- This nut closes a sanitary pipe clamp with bare or wet fingers; no tool is ever used.
- Datum: its seat, on the bolt's axis.
- Bolt: M8 × 1.25 in stainless steel, its tip 15.5 mm above the seat when tight.
- Seat: a flat stainless fork with an 8.6 mm slot, open to one side and ending in a half round about the bolt. The flat stops 6.5 mm behind the bolt, where a fillet rises.
- Torque 2 to 3 Nm, giving up to 1.9 kN in the bolt. About 6.5 turns each way, every batch.
- Room: 50 mm above the seat and, from 15 mm up, 25 mm out from the axis.
- It must brush clean, and bear detergent, ethanol and an autoclave at 121 °C.
- 20,000 a year.

Fingers need a broad, flat head, while the seat allows only a narrow foot. So a 13 mm round stem, which just fits the flat, flares into a head 27 mm wide. At 3 Nm each wing tip takes 110 N. The cheeks curve, thinning the head towards its tips, and the edges are rounded by 1 mm.

That shape is awkward to machine, so I cast it in 304 by the lost-wax process, then face the seat and tap the thread. A 16 mm cross hole through the head begins 16 mm above the seat. The tap runs out into it, the bolt's tip ends just below it, and there is no blind hole to hold dirt. Its sides have 2 degrees of draft each way.

The foot bears on about 36 mm² round the slot, or 53 MPa at 1.9 kN. Stainless on stainless can gall, so seat and thread are greased with a food-grade grease.

The part in build123d (millimetres):

```python
"""Wing nut."""

from build123d import *

CORNER_R = 1.4
EDGE_R = 1
SLOT_EDGE_R = 0.6
BOLT_D = 8
STEM_D, FOOT_R, FLARE_Z, FLARE_R = 13, 0.3, 13.5, 12
WING_W, WING_Z, WING_TOP, NUT_H = 27.2, 22.5, 32, 35
HEAD_T, CHEEK_R, CHEEK_LEAN = 10.2, 28, 4  # thickness at the crown; the cheeks curve toward the tips
RING_D, RING_Z, RING_DRAFT = 16, 24, 2  # the cross hole is drawn from both sides, and has a seam in its middle
NUT_MOUTH = 8.4  # countersink of the thread


def nearest(shapes, *points):
    return [shapes.sort_by_distance(point)[0] for point in points]


def nut_casting():
    """The wing nut before its thread: a stem that flares into the head, two curved cheeks and the cross hole."""
    with BuildPart() as nut:
        with BuildSketch(Plane.XZ) as section:
            with BuildLine():
                Polyline((0, NUT_H), (0, 0), (STEM_D / 2, 0), (STEM_D / 2, FLARE_Z), (WING_W / 2, WING_Z), (WING_W / 2, WING_TOP))
                TangentArc((0, NUT_H), (WING_W / 2, WING_TOP), tangent=(1, 0))
            make_face()
            fillet(nearest(section.vertices(), (STEM_D / 2, FLARE_Z)), FLARE_R)
            fillet(nearest(section.vertices(), (WING_W / 2, WING_Z), (WING_W / 2, WING_TOP)), CORNER_R)
            fillet(nearest(section.vertices(), (STEM_D / 2, 0)), FOOT_R)
        revolve(axis=Axis.Z)
        for side in (1, -1):
            with Locations(Location((side * HEAD_T / 2, 0, NUT_H), (0, -side * CHEEK_LEAN, 0)) * Pos(-side * CHEEK_R, 0)):
                Cylinder(CHEEK_R, 3 * NUT_H, rotation=(0, 0, 90), mode=Mode.INTERSECT)
            fillet(nut.edges(Select.NEW), EDGE_R)
        with BuildSketch(Plane.YZ):
            with Locations((0, RING_Z)):
                Circle(RING_D / 2)
        extrude(amount=HEAD_T, both=True, taper=-RING_DRAFT, mode=Mode.SUBTRACT)
        fillet(nut.edges(Select.NEW).filter_by(GeomType.CIRCLE, reverse=True), SLOT_EDGE_R)
    return nut.part


with BuildPart() as nut:
    add(nut_casting())
    with Locations(Rot(180, 0, 0)):
        CounterSinkHole(BOLT_D / 2, NUT_MOUTH / 2, RING_Z, 90)

result = nut.part
```
